The left outer wing of a survey drone has a rigid foam core and plywood ribs; this is its lower surface. Coordinates are x from the aircraft's centre and y aft from its nose.

- Run from x = 180, where the wing spans y = 300 to 766, to x = 930, where it spans y = 716 to 967. Straight lines join the two sections.
- Depth below the chord plane: about 24 mm at the root, 10 mm at the tip.
- Meet the upper skin on the chord plane at the nose.
- Clear an elevon from x = 390 to the tip. Its hinge lies 50 mm ahead of the trailing edge; its nose has a 4.9 mm radius and needs 2.3 mm at the inner end.
- Leave a flush servo cover's opening: x = 630 to 696, y = 726 to 792.
- The foam leaves three places empty between the ribs: the root bay (x = 183 to 244), the servo bay (x = 624 to 702, aft of the spar) and a pocket 40 mm wide beside the elevon's inner end.
- Air load about 0.3 kPa in a 4 g gust; sun and drizzle.
- Add as little mass as possible; no laminating.
- 40 a year.

Where foam is bonded behind it, the skin needn't be stiff by itself. It only has to hold the shape and take paint and weather. ASA sheet stands sunlight well, and 0.4 mm keeps it light.

Over the empty bays the sheet carries the air load alone. In the root bay it spans 61 mm between ribs. At a modulus of 2 GPa its plate stiffness is about 12 N mm, so a strip held at both ribs sags 0.0003 x 61^4 / (384 x 12) = 0.9 mm in the gust, at 3.5 MPa. That is about a tenth of ASA's strength. Ahead of the servo opening the free field is 78 by about 70 mm, held on four sides, and sags about as much. So 0.4 mm does there too.

The piece is 750 mm long and shallow, so it is vacuum-formed on one tool and trimmed on a router. It ends at the chord plane, where the nose curve turns upright. There is no undercut, and the sheet lifts off. A 0.08 mm margin at that edge is this skin's half of the seam.

The elevon's cut-out begins at x = 387.7, which gives the end gap. Its front edge runs 3 mm ahead of the hinge, so the skin still covers the first 2 mm or so of the elevon's nose. The inner corner has a 2 mm radius, as a sharp one would start a tear.

The servo opening is 66 mm square with 4.5 mm corners.

The part in CadQuery (millimetres):

```python
"""Lower skin left."""

import math
import cadquery as cq

ROOT_X, TIP_X = 180, 930
LEAD_Y, LEAD_SWEEP = 200, 29
TRAIL_Y, TRAIL_SWEEP = 718, 15
ROOT_CREST, TIP_CREST = (28, 25), (14, 10)  # above and below the chord plane
FLAP, KNEE, EDGE = 50, 5, 0.9  # elevon's chord; half thickness at the hinge and at the trailing edge
SKIN, RIM = 0.4, 0.08  # formed sheet on a foam core; half the seam between the skins
ELEVON_X = 390
END_GAP = 2.3
SHROUD = 3
BAY, BAY_SCREW = (630, 696, 726, 792), 4.5  # servo opening in the lower skin


def tan(angle):
    return math.tan(math.radians(angle))


def cos(angle):
    return math.cos(math.radians(angle))


def mix(a, b, share):
    return a + (b - a) * share


def lead(x):
    return LEAD_Y + x * tan(LEAD_SWEEP)


def trail(x):
    return TRAIL_Y + x * tan(TRAIL_SWEEP)


def hinge(x):
    return trail(x) - FLAP


def along_span(x):
    return (x - ROOT_X) / (TIP_X - ROOT_X)


def flank(front, back, crest, inset=0.0, tail=0.0, flap=FLAP, knee=KNEE):
    """One side of an aerofoil as (y, height) from its nose: a curve to the hinge, then a straight to tail short of the trailing edge."""
    length, slope = back - front - flap, (knee - EDGE) / flap
    poles = [(front + u * length, h) for u, h in ((0, 0), (0, 0.55 * crest), (0.12, 1.3 * crest), (0.5, 1.22 * crest), (0.85, knee + 0.15 * length * slope), (1, knee))]
    rates = [(b[0] - a[0], b[1] - a[1]) for a, b in zip(poles, poles[1:])]
    curve = lambda ps, t: [sum(p[k] * math.comb(len(ps) - 1, i) * t**i * (1 - t) ** (len(ps) - 1 - i) for i, p in enumerate(ps)) for k in (0, 1)]
    spots = [(curve(poles, k / 12), curve(rates, k / 12)) for k in range(13)]
    spots += [((back - d, EDGE + d * slope), rates[-1]) for d in (mix(flap, tail, 0.55), tail)]
    out = []
    for (y, h), (dy, dh) in spots:
        depth = inset * math.hypot(dy, dh / cos(LEAD_SWEEP)) / (dy * dy + dh * dh)
        out.append((y + dh * depth, h - dy * depth))
    return out


def smooth(points):
    return cq.Edge.makeSpline(points, parameters=list(range(len(points))))


def wing_flanks(x, inset=0.0, tail=0.0):
    """The panel's upper and lower flank at x, ruled between root and tip."""
    ends = [[flank(lead(at), trail(at), h, inset, tail) for h in crest] for at, crest in ((ROOT_X, ROOT_CREST), (TIP_X, TIP_CREST))]
    return [[(mix(a[0], b[0], along_span(x)), mix(a[1], b[1], along_span(x))) for a, b in zip(root, tip)] for root, tip in zip(*ends)]


def skin_flank(x, inset):
    """The lower skin's curve, begun just beyond the nose."""
    upper, lower = wing_flanks(x, inset)
    y, beyond = upper[1]
    return [cq.Vector(x, y, beyond), *(cq.Vector(x, y, -h) for y, h in lower)]


def skin_section(x):
    outer, inner = skin_flank(x, 0), skin_flank(x, SKIN)
    return cq.Wire.assembleEdges(
        [smooth(outer), cq.Edge.makeLine(outer[-1], inner[-1]), smooth(inner), cq.Edge.makeLine(inner[0], outer[0])]
    )


def elevon_cutout():
    x0, x1 = ELEVON_X - END_GAP, TIP_X + 10
    return [(x0, trail(x0) + 10), (x0, hinge(x0) - SHROUD), (x1, hinge(x1) - SHROUD), (x1, trail(x1) + 10)]


skin = cq.Workplane(obj=cq.Solid.makeLoft([skin_section(x) for x in (ROOT_X + RIM, TIP_X - RIM)], True))
above_seam = cq.Workplane("XY", origin=(0, 0, -RIM)).box(1200, 1200, 60, centered=False)

outline = elevon_cutout()
elevon = (
    cq.Workplane("XY")
    .placeSketch(cq.Sketch().polygon(outline + outline[:1]).vertices("<Y").fillet(2))
    .extrude(40, both=True)
)
bay = (
    cq.Workplane("XY", origin=(sum(BAY[:2]) / 2, sum(BAY[2:]) / 2, 0))
    .box(BAY[1] - BAY[0], BAY[3] - BAY[2], 80)
    .edges("|Z")
    .fillet(BAY_SCREW)
)

result = skin.cut(above_seam).cut(elevon).cut(bay)
```
